A robot's carriage runs along an aluminium beam 120 mm wide and 160 mm high. One of these parts closes each end of it, 240 a year. Heights are from the beam's middle.

- The beam's end has M10 threads at ±46 mm sideways and ±58 mm in height.
- The carriage's buffer, 40 mm across, strikes at 125 mm height. Allow 6 kN, pushing away from the beam.
- A toothed belt lies along the beam's top. Two M6 screws, ±8 mm off the middle at 91 mm, pull its clamp toward this part with up to 900 N, and tension it at one end.
- The robot weighs 280 kg and is craned by its two ends; either may briefly take it all. The shackle pin is up to 20 mm.
- Rental use: expect knocks.

One flat plate can do all three jobs: stop, belt anchor and lifting point. The buffer decides its thickness. Its 6 kN acts 67 mm above the upper bolts, and between the bolt holes the section is 114 x 15 mm, so the stress is about 94 MPa. S235 leaves more than a factor of two for a harder hit.

The lifting eye has to stay clear of the buffer's face, which ends at 145 mm, so I put a 25 mm hole at 164 mm. Above it 13.5 mm of steel remains; with the whole 2.75 kN on one eye, shear there is about 7 MPa. The plate narrows from 136 mm to 56 mm toward the eye, with rounded corners.

Laser cutting gives the outline and eye in one go, and the screw holes are drilled. Both ends take the same plate. Powder coat protects it.

The part in FreeCAD (millimetres):

```python
"""End plate."""

import FreeCAD as App
import Part
from FreeCAD import Vector

X = Vector(1, 0, 0)
BOTH = (1, -1)
CLEAR = {3: 3.4, 4: 4.5, 5: 5.5, 6: 6.6, 8: 9, 10: 11, 12: 13.5, 16: 17.5}
PROFILE_H = 160
PORTS = [(a * 46, b * 58) for a in BOTH for b in BOTH]
END_W, END_T, END_SHOULDER, END_TOP, END_TOP_W, EYE_V, EYE_D = 136, 15, 95, 190, 56, 164, 25
BELT_BAND = 2
BELT_LIFT = 10
PULL_SPAN, PULL_H = 16, BELT_LIFT + BELT_BAND / 2  # the screws pull in line with the belt's cords


def on_x(x, pairs):
    return [Vector(x, y, z) for y, z in pairs]


def pair(middle, span):
    return (middle - span / 2, middle + span / 2)


def holes(points, out, d, depth):
    """Holes into the face that looks along out."""
    return [Part.makeCylinder(d / 2, depth, p, -out) for p in points]


END_PULLS = [(y, PROFILE_H / 2 + PULL_H) for y in pair(0, PULL_SPAN)]

half = END_W / 2
corners = on_x(0, [(-half, -PROFILE_H / 2), (half, -PROFILE_H / 2), (half, END_SHOULDER), (END_TOP_W / 2, END_TOP),
                   (-END_TOP_W / 2, END_TOP), (-half, END_SHOULDER)])
part = Part.Face(Part.makePolygon(corners + corners[:1])).extrude(X * END_T)

# the bottom corners have a radius of 4, the others 12
part = part.makeFillet(4, [e for e in part.Edges if e.BoundBox.XLength > END_T / 2 and e.CenterOfMass.z < 0])
part = part.makeFillet(12, [e for e in part.Edges
                            if e.BoundBox.XLength > END_T / 2 and e.CenterOfMass.z > END_SHOULDER - 1])

part = part.cut(holes(on_x(END_T, [(0, EYE_V)]), X, EYE_D, END_T)
                + holes(on_x(END_T, PORTS), X, CLEAR[10], END_T)
                + holes(on_x(END_T, END_PULLS), X, CLEAR[6], END_T))

result = part
Part.show(result)
```
